- Lower part of a battery pack that slides into the tail of a toy quadcopter. Children handle it and carry it loose.
- Datum: the pack's front face, x toward the tail; z from its underside.
- Cell: 42 x 18 x 8 mm, on 0.1 mm tape, with room above to swell.
- Connector: body 6.4 wide and 3.4 high, flush with the front face, top at z 9.95. A flange 8.4 wide and 0.8 thick begins at x 1.12.
- The lid, also of ABS, closes at z 9.95 and is ultrasonically welded to the tray's rim. A tab on it, 4 wide and 0.9 deep, drops in at the tail.
- The bay is 21.4 wide at its floor and 48 long, with a tail end that the pack completes. Two posts at y ±8.4 stop its front face.
- In the bay's floor, 1.1 thick, a notch 10.6 wide is open from x 39.5 to the tail, for a finger that pulls the pack out.
- A thumb pushes it home with 30 N.
- 200,000 a year, plus spares.

The pouch must never be pinched or poked, so the tray is a closed box in ABS with 1.05 mm walls, moulded with its parting at the rim.

Outside it is 21 mm wide at the rim and narrows by 1° toward the floor, so that it leaves the mould. Inside, that leaves 18.9 mm at the rim and about 18.6 at the floor for the 18 mm cell. The cell's top ends at z 9.15, so it has 0.8 mm below the lid to swell. The flat front wall takes the thumb's 30 N on the two posts, and the cell carries none of it. The tail end follows the aircraft's curve.

A smooth pack would be hard to pull out, so a lip 9 mm wide and 1.3 thick hangs 2.2 mm below the tray near the tail. It passes the notch and stands 1.1 mm proud of the belly. Notches in the rim take the connector and the lid's tab, and both form along the draw.

The model, in CadQuery:

```python
"""Battery tray, drawn where it sits in the aircraft: the brief's datum, the pack's front face and underside, is at x = -10.5 and z = 9.6."""

from math import radians, tan
import cadquery as cq

WALL = 1.1
BELLY = 8.5
FLOOR = BELLY + WALL
TAIL = 37.5
PACK_L, PACK_W, PACK_H, PACK_WALL = 48, 21, 11, 1.05
PACK_FRONT, PACK_TOP = TAIL - PACK_L, FLOOR + PACK_H
PACK_SEAM = PACK_TOP - PACK_WALL
PACK = [(PACK_FRONT, PACK_W / 2, 1.5), (36.3, PACK_W / 2, 1.5), (TAIL, 5.4, 10)]
PULL_W = 9.0
PULL_T = 1.3
PULL_H = 2.2
LID_LIP, LID_TAB = 0.9, 4.0
CONTACT_W = 6.4
CONTACT_H = 3.4


def slope(degrees):
    return tan(radians(degrees))


def both_sides(half):
    return [*half, *((x, -y, r) for x, y, r in reversed(half))]


def outline(corners, inset=0.0, z=0.0):
    """A wire through corners that run clockwise, its edges moved in by inset and its corners rounded."""
    points, runs = [cq.Vector(x, y, z) for x, y, _ in corners], []
    for k, (_, _, radius) in enumerate(corners):
        into = (points[k] - points[k - 1]).normalized()
        onward = (points[(k + 1) % len(points)] - points[k]).normalized()
        mitre = cq.Vector(into.y + onward.y, -into.x - onward.x, 0) * (1 / (1 + into.dot(onward)))
        tip = points[k] + mitre * inset
        radius = max(radius - inset, 0.2)
        reach = radius * tan(into.getAngle(onward) / 2)
        runs.append((tip - into * reach, tip + (mitre - mitre.normalized()) * radius, tip + onward * reach))
    edges = []
    for run, following in zip(runs, runs[1:] + runs[:1]):
        edges.append(cq.Edge.makeThreePointArc(*run))
        edges.append(cq.Edge.makeLine(run[-1], following[0]))
    return cq.Wire.assembleEdges(edges)


def drafted(corners, start, end, draft, inset=0.0):
    """A prism that has its outline at height start, and narrows by the draft toward end."""
    narrowed = inset + abs(end - start) * slope(draft)
    return cq.Workplane(obj=cq.Solid.makeLoft([outline(corners, inset, start), outline(corners, narrowed, end)], True))


def notch(x0, x1, width, depth, draft):
    """A cutter through an end wall, open at the seam and wider toward the top."""
    bottom, top = PACK_SEAM - depth, PACK_SEAM + 1
    low = width / 2
    high = low + (top - bottom) * slope(draft)
    return (
        cq.Workplane("YZ", origin=(x0, 0, 0))
        .polyline([(-low, bottom), (low, bottom), (high, top), (-high, top)])
        .close()
        .extrude(x1 - x0)
    )


tray = drafted(both_sides(PACK), PACK_SEAM, FLOOR, 1).faces("<Z").edges().fillet(0.6)
tray = tray.cut(drafted(both_sides(PACK), PACK_SEAM, FLOOR + PACK_WALL, 1, PACK_WALL))
tray = tray.faces("|Z").faces(">Z[1]").edges().fillet(0.25)

# the finger lip, and notches for the socket and for the lid's tab
lip = (
    drafted(
        both_sides([(TAIL - 0.4 - PULL_T, PULL_W / 2, 0.5), (TAIL - 0.4, PULL_W / 2, 0.5)]),
        FLOOR + 0.6,
        FLOOR - PULL_H,
        1,
    )
    .faces("<Z")
    .edges()
    .fillet(0.3)
)
socket_notch = notch(PACK_FRONT - 2, PACK_FRONT + 2, CONTACT_W + 0.04, CONTACT_H, 0.5)
tab_notch = notch(TAIL - 2, TAIL + 1, LID_TAB + 0.1, LID_LIP + 0.05, 3)

result = tray.union(lip).cut(socket_notch).cut(tab_notch)
```
